On a small catamaran the deck hangs from a 22 mm carbon cross tube, and this piece joins the tube to one deck strut and to a spray shield. Take the tube's axis as datum. The strut is an M5 stud whose line passes through that axis and falls aft at 40°; the strut's lower piece begins 35 mm along it. The deck can load the strut with 25 N up or down, 50 mm aft of the axis. The shield has a flat pad 12 mm ahead of the axis, with two M3 threads 9 mm apart and 20 mm up, screwed from behind. Inside, the shield narrows to a nose 35 mm ahead and 8 mm up, with faces running back at 39° upward and 47° downward. The hanger must be set along and round the tube at assembly. Ten a year are wanted, for wet outdoor use.

The hanger has to be adjustable and then hold 25 N × 50 mm, or 1.25 N·m, by friction. I use a slit ring, 30 mm across and 18 mm wide, with a 22.2 mm bore. One M3 screw at 500 N gives at least 0.2 × 2 × 500 N × 11 mm, or 2.2 N·m.

The screw's ear points forward and is tilted up by 14°, which fits it into the shield's nose. A 15 mm round socket runs down the strut's line and ends 31 mm from the axis, 4 mm short of the next piece. It takes an M5 insert for the stud. A 6 mm tab rises from the front of the ring, with two clearance holes for the shield's screws.

It is printed in PETG lying on its side, so ring, ear and socket are all pulled along the layers and not apart.

The part in build123d (millimetres):

```python
"""Fore hanger.

The origin is on the tube's axis, at the middle of the ring's width. z is up, but y runs aft and x to port: FORE and STARBOARD below point aft and to port on the boat.
"""

import math
from build123d import *

CLEAR = {2: 2.4, 3: 3.4, 4: 4.5, 5: 5.5}  # clearance holes by thread
INSERT_L = {2: 4, 3: 5, 4: 6, 5: 7}  # heat-set inserts, in holes 1 mm over the thread
INSERT_ROOM = 2.5  # hole below an insert
LEAD_IN = 0.5
TUBE_BORE = 22.2  # 0.2 over the tube
STRUT_ANGLE = 40
STRUT_WAY = Vector(0, math.cos(math.radians(STRUT_ANGLE)), -math.sin(math.radians(STRUT_ANGLE)))
HANGER_D, HANGER_W, HANGER_EAR_Y, HANGER_EAR_H, SLIT = 30, 18, 19.5, 14, 1.5
SOCKET_D = 15
SOCKET_END = 31
HANGER_TRIM = ((-24.5, 27.3), (-24.4, 30))  # blunts the corners of ear and socket
EAR_TILT = 14  # the fore hangers' ears point into the shield's nose
TAB_Y, TAB_T, TAB_Z, TAB_PITCH = 12, 6, 20, 9  # the fore hangers' tab for the shield
UP = (0, 0, 1)
DOWN = (0, 0, -1)
FORE = (0, 1, 0)
STARBOARD = (1, 0, 0)
PORT = (-1, 0, 0)
BOTTOM = (Align.CENTER, Align.CENTER, Align.MIN)
CUT = Mode.SUBTRACT


def seat(at, up=UP, across=None):
    """A place whose z is up."""
    return Location(Plane(origin=at, z_dir=up, x_dir=across))


def block(x, y, z, mode=Mode.ADD):
    """A box between three pairs of limits."""
    with Locations((min(x), min(y), min(z))):
        Box(*(abs(b - a) for a, b in (x, y, z)), align=Align.MIN, mode=mode)


def boss(at, way, d, length, mode=Mode.ADD):
    with Locations(seat(at, way)):
        Cylinder(d / 2, length, align=BOTTOM, mode=mode)


def bore(at, way, d, depth, lead_in=0.0):
    boss(at, way, d, depth, CUT)
    if lead_in:
        with Locations(seat(at, way)):
            Cone(d / 2 + lead_in, d / 2, lead_in, align=BOTTOM, mode=CUT)


def insert_hole(at, way, thread):
    bore(at, way, thread + 1, INSERT_L[thread] + INSERT_ROOM)


def outline(plane, points):
    with BuildSketch(plane) as sketch:
        Polygon(*points, align=None)
    return sketch.sketch


def side_prism(points, x0, x1, mode=Mode.ADD):
    """An outline of (y, z) points, extruded from x0 to x1."""
    extrude(outline(Plane.YZ.offset(min(x0, x1)), points), abs(x1 - x0), dir=STARBOARD, mode=mode)


EARS = (Rot(0, 0, 0), Rot(-EAR_TILT, 180, 0))  # this hanger has the second, turned over: its screw enters from below
tab = True

width, ear = (-HANGER_W / 2, HANGER_W / 2), EARS[tab]
with BuildPart() as part:
    boss((width[0], 0, 0), STARBOARD, HANGER_D, HANGER_W)
    with Locations(ear):
        block(width, (-HANGER_EAR_Y - 5, 0), (-HANGER_EAR_H / 2, HANGER_EAR_H / 2))
    with Locations(seat((0, 0, 0), STRUT_WAY)):
        Cylinder(SOCKET_D / 2, SOCKET_END - 1, align=BOTTOM)
        with Locations((0, 0, SOCKET_END - 1)):
            Cone(SOCKET_D / 2, SOCKET_D / 2 - 1, 1, align=BOTTOM)
    if tab:
        side_prism([(0, 0), (0, HANGER_D / 2 - 0.5), (TAB_T - TAB_Y, HANGER_D / 2 + 1), (TAB_T - TAB_Y, TAB_Z + 4), (-TAB_Y, TAB_Z + 4), (-TAB_Y, TAB_Y), (-TAB_Y - 2, TAB_Y - 2), (-TAB_Y, 0)], *width)
        for x in (-TAB_PITCH / 2, TAB_PITCH / 2):
            bore((x, -TAB_Y, TAB_Z), FORE, CLEAR[3], TAB_T)
    bore((width[0], 0, 0), STARBOARD, TUBE_BORE, HANGER_W, LEAD_IN)
    bore((width[1], 0, 0), PORT, TUBE_BORE, HANGER_W, LEAD_IN)
    with Locations(ear):
        block(width, (-HANGER_D, 0), (-SLIT / 2, SLIT / 2), CUT)
        bore((0, -HANGER_EAR_Y, 0), UP, CLEAR[3], HANGER_EAR_H / 2)
        bore((0, -HANGER_EAR_Y, 0), DOWN, 4, HANGER_EAR_H / 2)
    insert_hole(STRUT_WAY * SOCKET_END, -STRUT_WAY, 5)
    block(width, *HANGER_TRIM, Mode.INTERSECT)

result = part.part
```
